Cables are laid into a hollow bracket from above, and then it has to be shut. Design that closure; x is forward from the conduit's axis.

The bracket's upper side has a level seat from x 33 back to −27, and from there a seat that falls rearward at 35° for 168 mm. Both are 58 mm wide. M3 threads lie at y ±24: on the level at x 27, on the slope 24 and 160 mm down from the bend.

A conduit fitting with an M40 thread passes through at x 0, with a 50 mm hexagon above and a locknut below, for which the bracket is open 56 mm across. The conduit tugs at it with about 50 N, some 40 mm up, whenever the robot moves. Indoors; one per robot, 300 a year.

Two flat seats that meet at an angle ask for one sheet with one bend, so there is no joint at the ridge for dust or fingers. I cut it by laser from 1.5 mm steel, bend it by 35° and powder coat it.

The tug gives 50 × 0.04 = 2 N·m at the fitting. The hexagon and the locknut clamp the sheet and stiffen it over nearly the whole 56 mm opening, so 1.5 mm is enough. The hole is 40.5 mm, which leaves 8.75 mm of sheet on each side.

Six M3 screws hold it: two in front of the fitting and four on the slope. A bend is never exactly where it was drawn, and any error moves the slope's holes along. They are therefore 3.8 mm, while the two on the level, which set the position, are 3.4 mm. Corners are rounded to 3 mm.

The model, in FreeCAD:

```python
"""Bracket top lid. From its underside on the conduit's axis; the tail is bent down along the bracket's slope."""

import math
import FreeCAD as App
import Part
from FreeCAD import Vector

CLEAR = {3: 3.4}  # ISO 273 medium


def both_sides(xs, y):
    return [(x, side * y) for x in xs for side in (1, -1)]


def tan(degrees):
    return math.tan(math.radians(degrees))


BRACKET_LEAN = 35
BRACKET_BROW = -27
LID_T = 1.5
TOP_LID_WIDTH = 58
TOP_LID_NOSE = 33
TOP_LID_SLOPE = 168
TOP_LID_TAPS = both_sides((27,), 24)
SLOPE_LID_TAPS = both_sides((-24, -160), 24)
FITTING_THREAD = 40


def drill(place, points, d):
    """Cylinders that pass through the lid, square to the face at the placement."""
    axis = place.Rotation.multVec(Vector(0, 0, 1))
    return [Part.makeCylinder(d / 2, LID_T + 2, place.multVec(Vector(x, y, -1)), axis) for x, y in points]


def bend(radius):
    """The start, middle and end of an arc about the bend's axis, from the flat to the slope."""
    x = BRACKET_BROW + LID_T * tan(BRACKET_LEAN / 2)
    angles = [math.radians(a) for a in (0, BRACKET_LEAN / 2, BRACKET_LEAN)]
    return [Vector(x - radius * math.sin(a), side, -LID_T + radius * math.cos(a)) for a in angles]


flat = App.Placement()
slope = App.Placement(Vector(BRACKET_BROW, 0, 0), App.Rotation(Vector(0, 1, 0), -BRACKET_LEAN))

side = -TOP_LID_WIDTH / 2
nose, nose_top = (Vector(TOP_LID_NOSE, side, z) for z in (0, LID_T))
tail, tail_top = (slope.multVec(Vector(-TOP_LID_SLOPE, side, z)) for z in (0, LID_T))
inner, outer = bend(LID_T), bend(2 * LID_T)

outline = Part.Wire([
    Part.makeLine(nose, nose_top),
    Part.makeLine(nose_top, outer[0]),
    Part.Arc(*outer).toShape(),
    Part.makeLine(outer[2], tail_top),
    Part.makeLine(tail_top, tail),
    Part.makeLine(tail, inner[2]),
    Part.Arc(*reversed(inner)).toShape(),
    Part.makeLine(inner[0], nose),
])
lid = Part.Face(outline).extrude(Vector(0, TOP_LID_WIDTH, 0))
lid = lid.makeFillet(3, [e for e in lid.Edges if abs(e.Length - LID_T) < 0.01])

holes = drill(flat, [(0, 0)], FITTING_THREAD + 0.5)
holes += drill(flat, TOP_LID_TAPS, CLEAR[3])
holes += drill(slope, SLOPE_LID_TAPS, CLEAR[3] + 0.4)

result = lid.cut(holes)
Part.show(result)
```
